The rear end of a race quadcopter closes its canopy and holds the sockets. Datum: ground level under the craft's centre, x forward, z up, in mm. It stands on a deck 1.5 thick, whose top is at z = 21 and whose rear edge is at x = -31.5, with two M2 x 6 screws from below at (-28, ±4.8). The canopy, 1.3 thick, ends at x = -40.8, where it is 24 wide outside at z = 17.7 and 18.8 at z = 44.2. It is screwed to the piece with two M2 x 6, whose heads sit on the canopy at (-36, ±12.5, 21.1), on axes rising 17 degrees outward. It holds an XT30 socket, 5.2 x 10.2 x 10 with solder cups 3.5 high on top and side grooves 2.8 high and 0.6 deep, centred 7.6 from its mouth, mouth down at x = -45.3, z = 17.5; allow 30 N of push and pull. It also holds a USB micro-B socket, 2.8 x 7.8 x 5, facing rearward, whose lead ends in a plug 4.4 x 1.4 that must pass forward, an upright capacitor 8 x 11.5, and a rod aerial 2.4 x 22. Two 2.8 mm supply leads run forward to the circuit board. 1,000 a year; flexible filament is not available.

Pockets open downward, leftward, rearward and forward, which would take a mould with many slides. I print the piece in PETG, standing on the front face of the plug that enters the canopy.

The XT30 socket slides in from the left. Two ribs, 2.5 mm high, enter its grooves and take the hand's force, so glue only stops it sliding back out. The ribs shear along the print layers, their weak plane, but 30 N over 2 x 2.5 x 10.2 mm is only 0.6 MPa.

A passage 13 mm wide runs forward for the supply leads, and windows in both flanks open it to the sides. The capacitor enters from below through an 8.3 mm bore. The USB socket stops on the floor of its pocket, so plugging in cannot push it through. The aerial has a 2.7 mm bore near the roof.

Bosses 4.4 mm across back the canopy at its screws. All screws form their own threads in 1.7 mm pilots. Those for the canopy are 5.6 mm deep. Those for the deck come out in the passage's floor after 4.5 mm, where an M2 x 6 ends flush; a longer screw must not go in there, as it would stand up under the supply leads.

The model, in build123d:

```python
"""Tail piece."""

import math
from build123d import *

UP = (Align.CENTER, Align.CENTER, Align.MIN)
DOWN = (Align.CENTER, Align.CENTER, Align.MAX)
M2_PILOT = 1.7
CAGE_H, PLATE_T, ARM_T = 15, 1.5, 3
ARM_Z = CAGE_H + PLATE_T
DECK_Z = ARM_Z + ARM_T
TOP_Z = DECK_Z + PLATE_T
TAIL_SCREW_X, NOSE_SCREW_X, END_SCREW_Y = -28, 26, 4.8
WALL = 1.3
REAR_SCREW = (-36, 12.5, 21.1, 17)
BOSS_D = 4.4
TAIL_SIDE = [(-41, 17.7), (-45.5, 17.7), (-50.3, 24), (-50.3, 36.5), (-46, 44.3), (-41, 44.5)]
TAIL_W, TAIL_BEVEL, TAIL_RIM = ((12.0, 17.7), (9.5, 44.5)), 0.5, 1.3  # (half width, z); bevels round the flanks and along the seam
PLUG_SIDE = [(-42, 17.7), (-33, 17.7), (-32, TOP_Z), (-25, TOP_Z), (-25, 42), (-42, 42)]
PLUG_W = ((10.3, 17.7), (7.6, 42))
TAIL_ROOM = (13, 25.5, 37.5)  # width, floor, ceiling
TAIL_WINDOW = (-39.5, -31)
SOCKET_X, SOCKET_Z, SOCKET_H, CUP_H = -45.3, 17.5, 10, 3.5  # the plug's whole grip stands out under the tail
WAIST_Z, WAIST_H, WAIST_DEEP = 7.6, 2.8, 0.6  # finger grooves of the socket
XT30 = (5.2, 10.2)
CAPACITOR_X = -35.7
CAPACITOR_D = 8
VIDEO_AERIAL, VIDEO_AERIAL_AT = (2.4, 22), (-22, 3, 39.7)  # (diameter, length), feed end
USB = (2.8, 7.8, 5)
USB_AT = (-45.4, 0, 34.6)
PRINT_FIT, PILOT_DEEP = 0.15, 5.6
LEAD_WAYS = {"USB": 4, "receiver": 5, "video": 6, "camera": 3}  # no two alike, so that the leads cannot change places
PLUG_PITCH = 0.8  # JST SUR
LEAD_PLUG = (1.4, 2, 1.4)


def row_of_ways(lead):
    """From the first to the last way of that lead's plug."""
    return (LEAD_WAYS[lead] - 1) * PLUG_PITCH


END_SCREWS = [(x, side * END_SCREW_Y) for x in (TAIL_SCREW_X, NOSE_SCREW_X) for side in (-1, 1)]


def screw_seat(screw, side, depth=0):
    """The plane under a canopy screw's head, or that far below it; its z points out and its y up."""
    x, y, z, rise = screw
    out = Vector(0, side * math.cos(math.radians(rise)), math.sin(math.radians(rise)))
    return Plane((x, side * y, z), (-side, 0, 0), out).offset(-depth)


def tapered_block(side, widths, bevel=0, rim=0):
    """A side outline (x, z), between two flanks that lean in upward."""
    (w0, z0), (w1, z1) = widths
    with BuildPart(mode=Mode.PRIVATE) as block:
        with BuildSketch(Plane.XZ):
            with BuildLine():
                Polyline(side, close=True)
            make_face()
        extrude(amount=w0 + 1, both=True)
        with BuildSketch(Plane.YZ):
            Polygon((-w0, z0), (w0, z0), (w1, z1), (-w1, z1), align=None)
        extrude(amount=60, both=True, mode=Mode.INTERSECT)
        if bevel:  # round both flanks; the rim along their front edges is wider
            front = max(x for x, z in side)
            chamfer(block.edges().filter_by(lambda e: abs(e.center().Y) > w1 / 2 and e.center().X < front - 1), bevel)
            for way in (-1, 1):
                with BuildSketch(Plane((front, way * w0, z0), (1, 0, 0), (0, way * (w1 - w0), z1 - z0)).offset(-1)):
                    Polygon((-2 * rim, way * bevel), (rim, -2 * way * bevel), (rim, way * bevel), align=None)
                extrude(amount=z1 - z0 + 2, mode=Mode.SUBTRACT)
    return block.part


USB_SEAT = Location(Plane(USB_AT, (0, 0, 1), (-1, 0, 0)))

room_w, floor, ceiling = TAIL_ROOM
front, shoulder = PLUG_SIDE[3][0], TAIL_SIDE[0][0]
seats = [screw_seat(REAR_SCREW, side, WALL) for side in (-1, 1)]
with BuildPart() as tail:
    add(tapered_block(PLUG_SIDE, PLUG_W))  # the plug that enters the canopy
    with Locations(*seats):
        Cylinder(BOSS_D / 2, PILOT_DEEP + 1, align=DOWN)  # bosses that the canopy's flares bear on
    add(tapered_block(TAIL_SIDE, TAIL_W, TAIL_BEVEL, TAIL_RIM))
    with BuildSketch(Plane.YZ.offset(front)):
        with Locations((0, (floor + ceiling) / 2)):
            RectangleRounded(room_w, ceiling - floor, 1.5)
    extrude(amount=shoulder - front, mode=Mode.SUBTRACT)  # way for the supply leads
    with BuildSketch(Plane.XZ):
        with Locations((sum(TAIL_WINDOW) / 2, (floor + ceiling) / 2)):
            RectangleRounded(TAIL_WINDOW[1] - TAIL_WINDOW[0], ceiling - floor - 1, 1.5)
    extrude(amount=15, both=True, mode=Mode.SUBTRACT)
    # The XT30 socket slides in from the left; two ribs in its grooves take the plug's push and pull
    with BuildSketch(Plane.XZ.offset(XT30[1] / 2 + PRINT_FIT)):
        with Locations((SOCKET_X, SOCKET_Z)):
            Rectangle(XT30[0] + 2 * PRINT_FIT, SOCKET_H + CUP_H + 1, align=(Align.CENTER, Align.MIN))
        with Locations((SOCKET_X, SOCKET_Z + WAIST_Z)), GridLocations(XT30[0] + 2 * PRINT_FIT, 0, 2, 1):
            Rectangle(2 * WAIST_DEEP, WAIST_H - 2 * PRINT_FIT, mode=Mode.SUBTRACT)
    extrude(amount=-20, mode=Mode.SUBTRACT)
    with Locations((SOCKET_X, 0, SOCKET_Z + SOCKET_H)):  # way from its cups
        Box(shoulder - SOCKET_X + 1, XT30[1] + 2 * PRINT_FIT, CUP_H + 1, align=(Align.MIN, Align.CENTER, Align.MIN), mode=Mode.SUBTRACT)
    with Locations(USB_SEAT):  # pocket for the USB socket, which stops on its floor, and the way for its lead and plug
        Box(USB[0] + 2 * PRINT_FIT, USB[1] + 2 * PRINT_FIT, 10, align=UP, mode=Mode.SUBTRACT)
        Box(LEAD_PLUG[2] + 0.6, row_of_ways("USB") + LEAD_PLUG[1] + 0.6, 6, align=DOWN, mode=Mode.SUBTRACT)
    with Locations((CAPACITOR_X, 0, floor + 1)):
        Cylinder(CAPACITOR_D / 2 + PRINT_FIT, 12, align=DOWN, mode=Mode.SUBTRACT)
    x, y, z = VIDEO_AERIAL_AT
    with BuildSketch(Plane.YZ.offset(x)):
        with Locations((y, z)):
            Circle(VIDEO_AERIAL[0] / 2 + PRINT_FIT)
    extrude(amount=-VIDEO_AERIAL[1], mode=Mode.SUBTRACT)
    with Locations(*[(x, y, TOP_Z) for x, y in END_SCREWS[:2]]):
        Cylinder(M2_PILOT / 2, PILOT_DEEP, align=UP, mode=Mode.SUBTRACT)
    with Locations(*seats):
        Hole(M2_PILOT / 2, PILOT_DEEP)

result = tail.part
```
